A camera arm's lower link consists of two side plates, each 3 mm thick, which must stand 70 mm apart and parallel. I need the cross-piece that ties them together at eight places.

At each place both plates have a 4.5 mm hole for an M4 button screw, 10 long, put in from outside. The two holes are in line.

When the arm is folded, one cross-piece lies on a plastic rest and carries about 17 N at its middle. The rest's height will be set to suit your part. Otherwise the load is the screws' pull and small side forces from the moving camera.

The arm works in a cold, damp rink. We need 16 a year, all to the same length, because differences would twist the link.

Equal length matters more than strength here. Round 6061 bright bar keeps its drawn surface, and only the ends are worked: faced to 70, chamfered 0.3 and tapped.

The bar is 10 across. That leaves 3 mm of metal round an M4 thread, and a shoulder wide enough to bear on the plate outside its 4.5 hole. On the rest, 17 N at the middle gives at most 17 × 70 / 4 = 300 N mm, or 3 MPa in a 10 mm bar.

Each thread is 8.5 deep. The screw passes 3 mm of plate and enters 7 mm, so it clamps before it reaches the thread's end. Two blind threads leave the middle solid, which a tube or a through bolt would not. A round bar also needs no turning to position when it goes between the plates.

The model, in CadQuery:

```python
"""Lower spacer."""

import cadquery as cq

PITCH = {2.5: 0.45, 3: 0.5, 4: 0.7, 5: 0.8, 6: 1.0}
LOWER_GAP = 70


def tap(body, face, m, depth):
    """A blind thread, over a core hole two pitches deeper."""
    return (
        body.faces(face)
        .workplane(origin=(0, 0, 0))
        .cboreHole(m - PITCH[m], m, depth, depth + 2 * PITCH[m])
    )


d = 10
length = LOWER_GAP

part = (
    cq.Workplane("XY")
    .circle(d / 2)
    .extrude(length / 2, both=True)
    .faces("<Z or >Z")
    .edges()
    .chamfer(0.3)
)
for face in (">Z", "<Z"):
    part = tap(part, face, 4, 8.5)

result = part
```
